The clear lid of a pool robot is held shut at its front by a rocking latch. This is its lower half, with the hooks; a finger catch is fixed on top of it.

Datum: the latch's pivot, with the lid shut; y rearward along the lid, z square to it. The pivot is two 5 mm stubs of the lid, at x ±46 to ±51, in a notch 102.8 wide. The catch's underside is at z -3.3; it has bosses for 2.9 mm screws at (±43, 11) and 2.5 mm pegs at (±24.5, 11). Its tail, which takes the spring, is x ±16; it runs rearward from y 9.2 and hangs down to z -7.5, so the plate must leave room for it.

The shell has two keeper bars, x ±32 to ±55. Their undersides start at y -7.9, z -16.9 and rise forward by 32°. A spring holds the latch in, and it swings 11° to let go. The lid must push shut by itself, and a pull on the lid must not open it. Sun, pool water; 20,000 a year.

The plate is seen from outside and lives in the sun, so it is moulded in ASA. It is 102 mm wide and 2.2 thick, and closes from below round the stubs, with the catch above. Two screws hold the halves together, and two holes take the catch's pegs, which locate them.

Two hooks, 17.5 mm wide, hang from the front wall. Their barbs are raked by 32° like the keepers, about square to the line to the pivot. A pull on the lid therefore runs nearly through the pivot and hardly turns the latch. The barbs stand about 0.5 mm clear of the keepers when shut.

Below each barb the hook has a ramp of 15°, 13.5 mm long. It pushes the latch aside as the lid comes down. A gusset, 1.8 mm thick, ties the inner end of each hook to the plate, so that the hook doesn't bend back under load.

CAD program (build123d, mm):

```python
"""Latch plate. The blue plate with two hooks that catch under the keepers in the shell's front rim.
The origin lies 91.5 mm behind the latch's pivot and 10 mm below it; Y runs rearward and Z up, as in the brief."""

from math import acos, radians, sin, tan
from build123d import *

DRAFT = 0.6
ROOT = 0.8
SMALL_HOLE = 3.2
HOOK_IN, HOOK_OUT, HOOK_RAKE, KEEPER = 33.5, 51, 32, (-99.4, -6.9)  # barb and keeper meet square to the line to the latch's pivot, so that no load turns it open
LATCH_PIVOT = (-91.5, 10)
LATCH_HALF = 51
STUB_D = 5
LATCH_FACE = -98.7
LATCH_REAR = -76
LATCH_FOOT = 1.15
PLATE_Z = 4.5
PLATE_T = 2.2
LATCH_SCREW = (43, -80.5)
LATCH_PEG = (24.5, -80.5)
UP = (Align.CENTER, Align.CENTER, Align.MIN)
CUT, KEEP = Mode.SUBTRACT, Mode.INTERSECT
SIDES = (-1, 1)


def slope(height, angle=DRAFT):
    return height * tan(radians(angle))


def both(x, *rest):
    return [(side * x, *rest) for side in SIDES]


def level(z, way=1):
    """A level plane that looks up, or down if way is -1."""
    return Plane((0, 0, z), x_dir=(way, 0, 0), z_dir=(0, 0, way))


def across(x, way=1, at=(0, 0)):
    """A plane across the robot, with Y and Z as its own axes if way is 1."""
    return Plane((x, *at), x_dir=(0, 1, 0), z_dir=(way, 0, 0))


def facing(edges, plane):
    """The face inside edges drawn on XY, laid on the plane and looking the same way."""
    face = Face(Wire(edges))
    return plane * (face if face.normal_at().Z > 0 else Face(Wire([edge.reversed(reconstruct=True) for edge in reversed(edges)])))


def outline(plane, *corners):
    """A closed outline through corners (u, v) or (u, v, radius)."""
    points, runs = [Vector(*c[:2]) for c in corners], []
    for k, p in enumerate(points):
        radius = corners[k][2] if len(corners[k]) > 2 else 0
        a, b = (points[k - 1] - p).normalized(), (points[(k + 1) % len(points)] - p).normalized()
        half = acos(a.dot(b)) / 2
        runs.append([p + a * (radius / tan(half)), p + (a + b).normalized() * (radius / sin(half) - radius), p + b * (radius / tan(half))] if radius else [p])
    edges = []
    for run, after in zip(runs, runs[1:] + runs[:1]):
        edges += [Edge.make_three_point_arc(*run)] if len(run) > 1 else []
        edges += [Edge.make_line(run[-1], after[0])] if (run[-1] - after[0]).length > 1e-6 else []
    return facing(edges, plane)


def mirrored(plane, *half):
    """An outline from its right half."""
    return outline(plane, *half, *[(-c[0], *c[1:]) for c in reversed(half)])


def patch(plane, u0, u1, v0, v1, radius=0):
    return outline(plane, (u0, v0, radius), (u1, v0, radius), (u1, v1, radius), (u0, v1, radius))


def hole(diameter, depth):
    Cylinder(diameter / 2, depth, align=UP, mode=CUT)


def block(x0, x1, y0, y1, z0, z1, mode=Mode.ADD):
    extrude(patch(level(z0), x0, x1, y0, y1), z1 - z0, mode=mode)


def barb_top(y):
    """The barb's raked face, 0.5 clear of the keeper's."""
    return y, KEEPER[1] - 0.6 + (KEEPER[0] - y) * tan(radians(HOOK_RAKE))


BARB_TIP = barb_top(LATCH_FACE - 2.9)

top, back, (tip_y, tip_z), ramp = PLATE_Z + PLATE_T, LATCH_FACE + 2.2, BARB_TIP, 13.5
with BuildPart() as plate:
    extrude(mirrored(level(PLATE_Z), (LATCH_HALF, back - 1), (LATCH_HALF, LATCH_REAR, 1.5), (18, LATCH_REAR, 1.5), (18, -83, 1)), PLATE_T)
    wall = [(LATCH_FACE + 0.15, LATCH_FOOT), (back, LATCH_FOOT - 0.4), (back + 0.1, PLATE_Z, ROOT), (back + 1.2, PLATE_Z), (back + 1.2, top), (back + 0.05, top, ROOT),
            (back - 0.1, 14), (LATCH_FACE + 0.4, 14)]
    nose = [(tip_y, tip_z - 0.4), (tip_y + slope(ramp, 15), tip_z - 0.4 - ramp), (back - 0.25, tip_z - 0.4 - ramp)]  # a ramp of 15 degrees, so that the lid pushes shut
    hook = [(LATCH_FACE + 0.15, LATCH_FOOT), barb_top(LATCH_FACE), BARB_TIP, *nose, (back, LATCH_FOOT - 0.4)]
    gusset = [(back - 0.5, PLATE_Z), (back - 0.5, -4.8), (-93, 2.4), (-82, 2.6), (-81, PLATE_Z)]
    fins = [(wall, -LATCH_HALF, LATCH_HALF, LATCH_FOOT - 0.4, 14)]
    fins += [(profile, side * HOOK_IN, side * end, PLATE_Z, -26) for side in SIDES for profile, end in ((hook, HOOK_OUT), (gusset, HOOK_IN + 1.8))]
    for profile, x0, x1, root, height in fins:
        with BuildPart():
            extrude(patch(level(root), x0, x1, -110, -70), height, taper=0.8)
            extrude(outline(across(-60), *profile), 120, mode=KEEP)
    for side in SIDES:
        block(side * (LATCH_HALF - 1.8), side * LATCH_HALF, LATCH_PIVOT[0] - 2.4, LATCH_PIVOT[0] + 2.4, top, LATCH_PIVOT[1] - STUB_D / 2 - 0.15)
    with Locations(*both(*LATCH_SCREW, PLATE_Z)):
        hole(SMALL_HOLE, PLATE_T)
    with Locations(*both(*LATCH_PEG, PLATE_Z)):
        hole(2.7, PLATE_T)

result = plate.part
```
